- Purpose: anchor two cables on a motor's flank, so that a 50 N tug never reaches their connectors, and carry two small sockets.
- Datum: z outwards from the motor's axis, flank at z 21; x across; y backwards from the mouth of a plastic duct.
- Motor: M3 threads at x ±8.5, y 2.8.
- Cables: Ø6.2, side by side at x ±3.3, leaving forwards. A steel bar 23.2 × 6 presses them at y 12, with M2.5 screws at x ±9. It should squeeze them by 0.8 and then stop on metal.
- Sockets: snap into a wall 2 thick, facing along y, with its back at y 29. Bodies 5.4 × 6.4 at x −1 and 3.9 × 6.4 at x 6.5, both centred at z 27.7, with corners rounded to 1.25.
- A third connector passes the wall at x −11.5 to −5.5, z 24.4 to 32. It reaches forwards to y 22 while it is plugged in.
- Room inside the duct: 23.7 wide, up to z 32.9 at the wall.
- Warm motor, dry air. 1,500 a year.

Grip, stop and socket wall must hold their places on a warm motor, so I mill them as one piece of 6061, black anodised. A bent sheet could make foot and wall, but not the solid posts for the bar.

The foot is 23.2 × 29 mm and 3 mm thick, and lies flat on the motor. Two posts rise 5.4 mm from it, 13.2 mm apart. The cables lie between them, and the bar stops on top: 6.2 − 5.4 = 0.8 mm of squeeze, however hard the screws are turned. The M2.5 threads run down through posts and foot, for 8.4 mm.

The wall at the rear is 2 mm thick, as the sockets' snaps ask, with one window for each and 2.75 mm of metal between. It ends at x −5, so the third connector has a free way past. Outline, posts and wall are cut from above, then the foot, then the windows.

The part in FreeCAD (millimetres):

```python
"""Harness bracket."""

import FreeCAD as App
import Part
from FreeCAD import Vector

CLEAR = {2.5: 2.9, 3: 3.4, 4: 4.5}
DOWN = Vector(0, 0, -1)
SIDES = (1, -1)
FRAME = 42
BRACKET_W, BRACKET_L, BRACKET_T, BRACKET_TOP = 23.2, 29, 3, 32.2
BRACKET_Z = FRAME / 2 + BRACKET_T
CABLE_D = 6.2
CABLE_OFF = 3.3
GRIP_Y, GRIP_X, GRIP_SQUEEZE, GRIP_BAR = 12, 9, 0.8, (BRACKET_W, 6, 2.28)
GRIP_Z = BRACKET_Z + CABLE_D - GRIP_SQUEEZE
BRACKET_BOLTS = [Vector(8.5 * s, 2.8, BRACKET_Z) for s in SIDES]
BRACKET_TAPS = [Vector(GRIP_X * s, GRIP_Y, GRIP_Z) for s in SIDES]
RESOLVER_PLUG = ((27.7, -1), (6.4, 5.4))
COIL_PLUG = ((27.7, 6.5), (6.4, 3.9))
PANEL_FROM = -5
PANEL_T = 2
PANEL_R = 1.25


def oblong(x, z, w, h, r, y0, y1):
    """A block from y0 to y1, centred on (x, z), with its edges along y rounded."""
    block = Part.makeBox(w, y1 - y0, h, Vector(x - w / 2, y0, z - h / 2))
    edges = [e for e in block.Edges if e.BoundBox.YLength > (y1 - y0) / 2]
    return block.makeFillet(r, edges)


def mouth(d):
    """The diameter of a hole's lead-in."""
    return d + 0.4


def drill(at, d, depth):
    r, top = d / 2, mouth(d) / 2
    lead = top - r
    cone = Part.makeCone(top, r, lead, at, DOWN)
    return cone.fuse(Part.makeCylinder(r, depth - lead, at + DOWN * lead, DOWN))


def slab(x, y, w, h, z0, z1):
    return Part.makeBox(w, h, z1 - z0, Vector(x - w / 2, y - h / 2, z0))


PANEL_WINDOWS = [(down, out, h + 0.1, w + 0.1, PANEL_R) for (out, down), (w, h) in (RESOLVER_PLUG, COIL_PLUG)]

half = BRACKET_W / 2
bracket = slab(0, BRACKET_L / 2, BRACKET_W, BRACKET_L, FRAME / 2, BRACKET_Z)
# posts, on which the bar stops
posts = [
    slab((CABLE_OFF + half / 2) * s, GRIP_Y, half - 2 * CABLE_OFF, GRIP_BAR[1], BRACKET_Z, GRIP_Z)
    for s in SIDES
]
panel = slab((PANEL_FROM + half) / 2, BRACKET_L - PANEL_T / 2, half - PANEL_FROM, PANEL_T, BRACKET_Z, BRACKET_TOP)
p = bracket.multiFuse(posts + [panel]).removeSplitter()

for window in PANEL_WINDOWS:
    p = p.cut(oblong(*window, BRACKET_L - PANEL_T, BRACKET_L))
for at in BRACKET_BOLTS:
    p = p.cut(drill(at, CLEAR[3], BRACKET_T))
for at in BRACKET_TAPS:
    p = p.cut(drill(at, 2.5, GRIP_Z - FRAME / 2))

result = p.removeSplitter()
Part.show(result)
```
